This part carries eight six-port modules of a patch panel in a 19-inch rack: its face is 482.6 x 88.1 mm, M6 screws hold it on 465.1 x 76.2 mm centres, and everything behind its ears passes 450 mm between the posts. From the panel's centre the modules lie at x = ±54.75 and ±164.25, y = +23.5 and -20.5 mm; each has a body of 96.6 x 27 mm, 20.1 mm deep, with 2.2 mm corners and 5.2 mm round lugs centred at x = ±49.6, y = -2.6, a front rim of 109 x 32.5, feet on the back, 5.4 wide and 2.6 high, at x = ±51.7, y = ±12, and a rear block 27.4 high that comes in from behind and stops 21.7 mm behind the face. A stiffener 438 mm long is fixed behind the face from y = -5 to +7, a tool's blow of 130 N arrives through the feet, and 30,000 a year are needed at 0.5 kg or less.

The frame has to be stiff against a forward blow although eight windows take much of its face. I use 1.5 mm DC01 steel, about 0.42 kg; 2 mm would weigh 0.56 kg.

Both long edges fold 15 mm back and then 6.5 mm inward, a channel that resists bending between the rack screws. The upper lip ends at y = 37.55, which leaves 0.55 mm to the modules' bodies and 0.75 mm to their feet as they come in; the rear blocks stop 6.7 mm behind the lips.

The windows follow the module's body and lugs with 0.25 mm of play all round, which also leaves room for powder coat. The off-centre lugs make each module fit one way up. A strip 16.5 mm high remains between the rows for the stiffener.

A progressive die pierces the blank and turns the lips; the two folds follow on a brake under a gooseneck punch. At the ears, slots 3 mm wide and 3.3 deep reach past the bends' 2.5 mm outer radius, so that the ears stay flat. The rack slots are 12 x 7.5 mm.

CAD program (FreeCAD, mm):

```python
"""Frame. A channel with inturned lips between two flat ears."""

import FreeCAD as App
import Part
from FreeCAD import Vector

PANEL_W, PANEL_H, SHEET, BEND_R, EAR_R = 482.6, 88.1, 1.5, 1, 3
RACK_X, RACK_Y, SLOT_L, SLOT_W = 465.1, 76.2, 12, 7.5
FOLD_L, FOLD_D, LIP = 438, 15, 6.5  # the lower fold is like the upper
RELIEF_W, RELIEF_D = 3, 3.3
COLUMNS, ROWS, MODULE_X, MODULE_Y, MODULE_RISE = 4, 2, 109.5, 44, 1.5
WINDOW_PLAY, NECK_R = 0.25, 0.8
PORT_Y = -2.6
CARRIER_W = 96.6
CARRIER_H = 27
CARRIER_R = 2.2
SCREW_X = 49.6
BOSS_D = 5.2

X_AXIS = Vector(1, 0, 0)
Z_AXIS = Vector(0, 0, 1)


def row(count, pitch):
    return [(i - (count - 1) / 2) * pitch for i in range(count)]


MODULES = [(x, MODULE_RISE - y) for y in row(ROWS, MODULE_Y) for x in row(COLUMNS, MODULE_X)]


def block(length, width, bottom, height):
    """A box centred on the Z axis."""
    return Part.makeBox(length, width, height, Vector(-length / 2, -width / 2, bottom))


def slot(length, width):
    """A cutter through the sheet for a slot along X, centred on the Z axis."""
    r = width / 2
    c = length / 2 - r
    z = -SHEET
    outline = [
        Part.LineSegment(Vector(-c, -r, z), Vector(c, -r, z)),
        Part.Arc(Vector(c, -r, z), Vector(c + r, 0, z), Vector(c, r, z)),
        Part.LineSegment(Vector(c, r, z), Vector(-c, r, z)),
        Part.Arc(Vector(-c, r, z), Vector(-c - r, 0, z), Vector(-c, -r, z)),
    ]
    wire = Part.Wire([curve.toShape() for curve in outline])
    return Part.Face(wire).extrude(Vector(0, 0, SHEET))


def edges_along(shape, axis):
    return [
        e for e in shape.Edges
        if abs(abs(e.tangentAt(e.FirstParameter).dot(axis)) - 1) < 1e-6
    ]


def at_corners(shape, pitch_x, pitch_y):
    return [shape.translated(Vector(x, y, 0)) for x in row(2, pitch_x) for y in row(2, pitch_y)]


def module_cutter(width, height, corner_r, lug_r):
    """A rounded rectangle with a lug for a screw at each end."""
    lugs = slot(2 * SCREW_X + 2 * lug_r, 2 * lug_r).translated(Vector(0, PORT_Y, 0))
    body = block(width, height, -SHEET, SHEET)
    body = body.makeFillet(corner_r, edges_along(body, Z_AXIS))
    body = body.fuse(lugs).removeSplitter()
    necks = [
        e for e in edges_along(body, Z_AXIS)
        if abs(abs(e.CenterOfMass.x) - width / 2) < 1e-3
        and abs(e.CenterOfMass.y - PORT_Y) < 2 * lug_r
    ]
    return body.makeFillet(NECK_R, necks)


inside = block(FOLD_L, PANEL_H - 2 * SHEET, SHEET - FOLD_D, FOLD_D - 2 * SHEET)
inside = inside.makeFillet(BEND_R, edges_along(inside, X_AXIS))
mouth = block(FOLD_L, PANEL_H - 2 * LIP, -FOLD_D, FOLD_D / 2)
channel = block(FOLD_L, PANEL_H, -FOLD_D, FOLD_D)
channel = channel.makeFillet(BEND_R + SHEET, edges_along(channel, X_AXIS))
channel = channel.cut(inside).cut(mouth)

relief = slot(2 * RELIEF_D, RELIEF_W).rotated(Vector(0, 0, 0), Z_AXIS, 90)
reliefs = at_corners(relief, FOLD_L + RELIEF_W, PANEL_H)
ears = block(PANEL_W, PANEL_H, -SHEET, SHEET)
ears = ears.makeFillet(EAR_R, edges_along(ears, Z_AXIS))
ears = ears.cut(block(FOLD_L, PANEL_H, -SHEET, SHEET)).cut(reliefs)

rack_slots = at_corners(slot(SLOT_L, SLOT_W), RACK_X, RACK_Y)
window = module_cutter(
    CARRIER_W + 2 * WINDOW_PLAY,
    CARRIER_H + 2 * WINDOW_PLAY,
    CARRIER_R,
    BOSS_D / 2 + WINDOW_PLAY,
)
windows = [window.translated(Vector(x, y, 0)) for x, y in MODULES]

result = channel.fuse(ears).cut(rack_slots).cut(windows).removeSplitter()
Part.show(result)
```
